- Gives the floor of a watertight steel hull a drain that a plug can close.
- The floor is 4 mm thick, with an 18 mm hole at the drain.
- Plug: M12 × 1.5, with a 12 mm shank and a head 17 mm across and 3 mm high, on a copper ring 15.5 mm across and 1.5 mm thick. It is screwed in from below.
- All the water should run out, so nothing may stand up inside.
- With the plug in, at most 15 mm may hang below the floor, because of rubble.
- Has to stay tight to IP65 in mud and spray.
- One per vehicle, 60 a year.

Four millimetres of floor hold fewer than three turns of an M12 × 1.5 thread, so the plug needs a thicker seat. I turn a small boss from S355 bar and weld it on from below.

A 17.8 mm pilot centres it in the 18 mm hole. It is 4 mm long and ends flush with the floor inside, so no rim holds water back.

Below the floor stands a collar 26 mm across and 7 mm high. With the ring and the plug's head 11.5 mm hang down, within the 15 mm allowed. The collar's face is wide enough for the copper ring and leaves 4.5 mm round the plug's head.

Together they give 11 mm of thread. With the ring in place the plug reaches 10.5 mm deep and doesn't protrude. The thread is tapped after welding, which would distort it.

The part in CadQuery (millimetres):

```python
"""Drain boss, drawn upside down: z = 0 is the floor's underside, and z points down out of the hull."""

import cadquery as cq

PILOT = 0.2
BELLY_T = 4
DRAIN_BOSS = 7
PIVOT_PILOT = 18
BORE = 12
EDGE = 0.5

flange = cq.Workplane("XY").circle(26 / 2).extrude(DRAIN_BOSS).edges("%CIRCLE").chamfer(EDGE)

spigot = (
    cq.Workplane("XY")
    .circle((PIVOT_PILOT - PILOT) / 2)
    .extrude(-BELLY_T)
    .faces("<Z")
    .edges()
    .chamfer(EDGE)
)

boss = (
    flange.union(spigot)
    .faces(">Z")
    .workplane()
    .hole(BORE)
    .edges(cq.selectors.RadiusNthSelector(0))  # both mouths of the bore
    .chamfer(EDGE)
)

result = boss
```
